Our ceiling vehicle hangs from two bogies, each of which swivels 22 degrees either way. I need the pin between bogie and frame, 600 a year. Depths count from the top of the bogie's base plate.

- Base plate: 12 mm thick, bore 24 mm, four M5 threads on a 38 mm circle. A gearbox lies 15 mm above it.
- Ball bearing 6904, bore 20 mm: 34 to 43 mm down.
- Ball bearing 6804, bore 20 mm: 101 to 108 mm down. A loose sleeve of 20.5 mm bore keeps the two inner rings apart.
- Thrust bearing 51104, bore 20 mm: 112 to 122 mm down. A lock nut M20 × 1, 10 mm high, holds it from below and carries the frame.
- A cable chain passes 140 mm down.

The pin is lowered in from above. When the vehicle reaches out sideways with its load, each pin takes about 480 N of pull and 63 N m of bending.

The pin hangs by its head and carries the frame on its nut. It is turned from C45 steel on a centre, so that seats and thread run true, and nickel-plated.

The head is 50 mm across and 6 mm thick. With M5 screw heads of 5 mm on top it fills 11 of the 15 mm under the gearbox. Below it, 12 mm of the pin fit the base plate's bore and keep side forces off the screws.

A shoulder 34 mm down locates the upper bearing. From there the pin is 20 mm thick, and bending is worst at this step: 63,000/(π × 20³/32) = 80 MPa. C45 yields at over 300 MPa.

Between the bearings, 56 mm are turned down to 19.6 mm, so that the pin goes tight only at its seats. The thread has the seats' diameter and so passes through both bearings. It runs from 120 to 134 mm down, past both faces of the nut.

The model, in CadQuery:

```python
"""Kingpin. Hangs by its head, whose underside is z = 0; it is relieved between its two bearings."""

import cadquery as cq

FIT = 0.02  # off a shaft that slips into its bore
CLEAR = {3: 3.4, 4: 4.5, 5: 5.5, 6: 6.6}
RAIL_Z = 765
AXLE_D = 24
JOURNAL_D = 20
BASE_Z = 3
BASE_T = 12
BASE_TOP = BASE_Z + BASE_T
KINGPIN_HOLES, KINGPIN_HEAD = (4, 38), 6  # holes: count, pitch circle diameter
TOWER_TOP = 746
TOP_Z = 668
KINGPIN_Z = RAIL_Z + BASE_TOP
KINGPIN_THREAD = (TOP_Z - 22 - KINGPIN_Z, TOP_Z - 8 - KINGPIN_Z)  # M20 x 1
KINGPIN_RELIEF = (TOP_Z + 12 - KINGPIN_Z, TOWER_TOP - 10 - KINGPIN_Z)


def shaft(steps, start, lead_in=0.5):
    """A stepped shaft along Z from (diameter, where it ends), with chamfered ends."""
    profile, z = [], start
    for diameter, end in steps:
        profile += [(diameter / 2, z), (diameter / 2, end)]
        z = end
    first, last = profile[0][0], profile[-1][0]
    points = [(0, start), (first - lead_in, start), (first, start + lead_in), *profile[1:-1],
              (last, z - lead_in), (last - lead_in, z), (0, z)]
    return cq.Workplane("XZ").polyline(points).close().revolve(360, (0, 0), (0, 1))


pin = shaft([(JOURNAL_D, KINGPIN_RELIEF[0]), (JOURNAL_D - 0.4, KINGPIN_RELIEF[1]), (JOURNAL_D, TOWER_TOP - KINGPIN_Z), (23.5, -BASE_T),
             (AXLE_D - FIT, 0), (50, KINGPIN_HEAD)], KINGPIN_THREAD[0], 1)

count, pitch_diameter = KINGPIN_HOLES
holes = (
    cq.Workplane("XY")
    .polarArray(pitch_diameter / 2, 0, 360, count)
    .circle(CLEAR[5] / 2)
    .extrude(KINGPIN_HEAD)
)

result = pin.cut(holes)
```
